A balance holds its load with a coil in a ring-shaped magnetic gap. This part is the outer half of that magnetic circuit and carries the magnet. Datum: its axis and the frame's bed, z 0.

- Bed: 5 mm thick, with an M4 countersunk screw from below, on the axis.
- Magnet: samarium-cobalt ring, 24 mm outside, 9 mm bore, 6.5 high, standing at z 4.
- Pole plate on the magnet: 26 mm across, top at z 14.5.
- Coil: 31 mm outside; its former reaches down to z 8. It moves 0.2 mm up and down and must never touch.
- Lever: underside at z 17.5.
- Thermistor: a bead 2 mm across and 6 long with two leads. It has to read the magnet's temperature, because one kelvin shifts the reading by about 44 mg at full load.

The frame's opening, through which the pot is lowered, is 45 mm long. The air is indoor air at 10 to 30 °C. Quantity: 20,000 a year.

The pot leads the magnet's flux round to the outside of the coil, so it must be steel, and a cup is a turned part. I use free-cutting steel with 5 µm of nickel against rust.

The bore is 32.4 mm, which leaves 0.7 mm round the coil. A wider gap would weaken the field. The rim ends level with the pole plate's top, at 14.5 mm. With a 3.8 mm wall the pot is 40 mm across and passes the frame's opening.

Under the magnet the floor is 4 mm thick. Even if the magnet gave 1 T over its 389 mm², the floor's section at the magnet's edge, π x 24 x 4 = 302 mm², would carry 1.3 T, which this steel still conducts well.

A recess 24.1 mm across and 0.5 mm deep centres the magnet, and the countersunk screw in the middle centres the pot on the frame. A 2.1 mm hole runs 14 mm in from the side, through the floor, so the thermistor lies right under the magnet.

The part in FreeCAD (millimetres):

```python
"""Magnet pot."""

import FreeCAD as App
import Part
from FreeCAD import Vector

POT_D = 40
POT_BORE = 32.4
POT_H = 14.5
POT_FLOOR = 4
MAGNET_D = 24
PILOT_H = 0.5
PROBE_HOLE = (2.1, 14)


def drilled(at, along, d, depth):
    hole = Part.makeCylinder(d / 2, depth, at, along)
    tip = Part.makeCone(d / 2, 0, 0.3 * d, at + along * depth, along)
    return hole.fuse(tip)


PILOT_R = MAGNET_D / 2 + 0.05

pot = Part.makeCylinder(POT_D / 2, POT_H)
rims = [e for e in pot.Edges if isinstance(e.Curve, Part.Circle)]
pot = pot.makeChamfer(0.4, rims)

pot = pot.cut(Part.makeCylinder(POT_BORE / 2, POT_H, Vector(0, 0, POT_FLOOR + PILOT_H)))
pot = pot.cut(Part.makeCylinder(PILOT_R, POT_H, Vector(0, 0, POT_FLOOR)))
pot = pot.cut(Part.makeCylinder(2, POT_H))
pot = pot.cut(drilled(Vector(-POT_D / 2, 0, POT_FLOOR / 2), Vector(1, 0, 0), *PROBE_HOLE))

result = pot
Part.show(result)
```
